Needed: the anchorage for a towing pin in the welded aluminium nose frame of an underwater vehicle, 40 a year.

Datum: the pin's axis, where it meets the anchorage's flat outer face.
- The pin has an M20 stem, 35 mm long with its last 4.5 mm under the seat relieved, and a seat 38 mm across.
- Two frame plates stand square to the hull, 128 mm ahead of the datum and 128 mm behind it.
- A lengthwise rail, 12 mm thick, passes on one side. Its near face is 52.4 mm from the pin's axis at the outer face, and leans 7° toward it with depth.
- A frame diagonal is welded to the side away from the rail.
- A line pulls 2 kN in any direction, up to 75 mm above the outer face.
- The place floods with sea water.

A block that fills the gap between the two plates can be welded to both and to the rail, and needs no brackets. So it is a bar sawn to 256 mm, with one side bevelled 7° to lie flat on the rail.

It is 50 mm deep, more than the pin's 35 mm stem, and the thread runs right through. 30.5 mm of thread engage, one and a half diameters. A side pull gives 2 kN × 75 mm = 150 N m; about the seat's edge, 19 mm out, that is 7.9 kN on the thread. On roughly half of π × 20 × 30.5 mm² this is 8 MPa in shear, little even for aluminium softened by welding.

On the free side the bar reaches 25 mm from the pin's axis, 6 mm past the seat. The M20 hole is tapped once the frame is welded, so that welding cannot pull it out of place.

The part in build123d (millimetres):

```python
"""Tow beam."""

import math
from typing import NamedTuple
from build123d import *

NOSE_END = 2230
TOW_X = 2090
TOW_CLOCK = 97
PLATE = 12
HAUL_THREAD = 20
HAUL_BEAM = 50
TOW_SEAT_R = 476
NOSE_TUBE_X = 1290
SADDLE_INSET = 130
NOSE_SADDLES = (NOSE_TUBE_X + SADDLE_INSET, 2 * TOW_X - NOSE_END)  # the pin stands midway between the two frame plates: the rear saddle, and the ring that ends the nose frame


def tan(angle):
    return math.tan(math.radians(angle))


def chamfered(corners):
    """An outline from corners (a, b), or (a, b, chamfer)."""
    points = []
    for k, corner in enumerate(corners):
        here = Vector(*corner[:2])
        if len(corner) == 2:
            points.append(corner)
            continue
        for other in (corners[k - 1], corners[(k + 1) % len(corners)]):
            point = here + (Vector(*other[:2]) - here).normalized() * corner[2]
            points.append((point.X, point.Y))
    return points


def half_section(corners):
    """The sketch of a turned piece, from corners (radius, z)."""
    return Face(Wire.make_polygon([(r, 0, z) for r, z in chamfered(corners)]))


COARSE = {3: 0.5, 4: 0.7, 5: 0.8, 6: 1, 8: 1.25, 10: 1.5, 12: 1.75, 16: 2, 20: 2.5}


class Drilling(NamedTuple):
    """A hole from a place whose z points out of the work. depth is that of the full diameter."""
    place: Location
    d: float
    depth: float
    thread: float = 0
    pitch: float = 0
    countersink: float = 0
    reamed: bool = False


def tapped(places, d, thread, depth=None, pitch=None):
    pitch = pitch or COARSE[d]
    return [Drilling(place, d, depth or thread + 3 * pitch, thread, pitch) for place in places]


def cutters(drillings):
    """What the drills and taps take away."""
    solids = []
    for place, d, depth, thread, pitch, countersink, _ in drillings:
        r, core = d / 2, (d - pitch) / 2
        mouth = [(countersink / 2 + 2, 2), (r, r - countersink / 2)] if countersink else [(r, 2)]
        step = [(r, -thread), (core, -thread)] if thread else []
        foot = [(core, -depth)] if thread < depth else []
        section = half_section([(0, 2), *mouth, *step, *foot, (0, -depth - core * tan(31))])
        solids.append(place * Solid.revolve(section, 360, Axis.Z))
    return solids


HAUL_DRILLINGS = tapped([Pos()], HAUL_THREAD, HAUL_BEAM, HAUL_BEAM)
TOW_BEAM_L = NOSE_END - NOSE_SADDLES[1] - 2 * PLATE


def beside(height, angle, thickness):
    """How far to the side the near face of a radial bar lies, which leans by this angle, at a height over the hull's axis."""
    return height * tan(angle) - thickness / 2 / math.cos(math.radians(angle))


TOW_BEAM = [(-HAUL_BEAM / 2, 0), (-HAUL_BEAM / 2, -HAUL_BEAM), *((beside(TOW_SEAT_R + z, TOW_CLOCK - 90, PLATE), z) for z in (-HAUL_BEAM, 0))]

with BuildPart() as beam:
    with BuildSketch(Plane.YZ):
        Polygon(*TOW_BEAM, align=None)
    extrude(amount=TOW_BEAM_L / 2, both=True)
    add(cutters(HAUL_DRILLINGS), mode=Mode.SUBTRACT)

result = beam.part
```
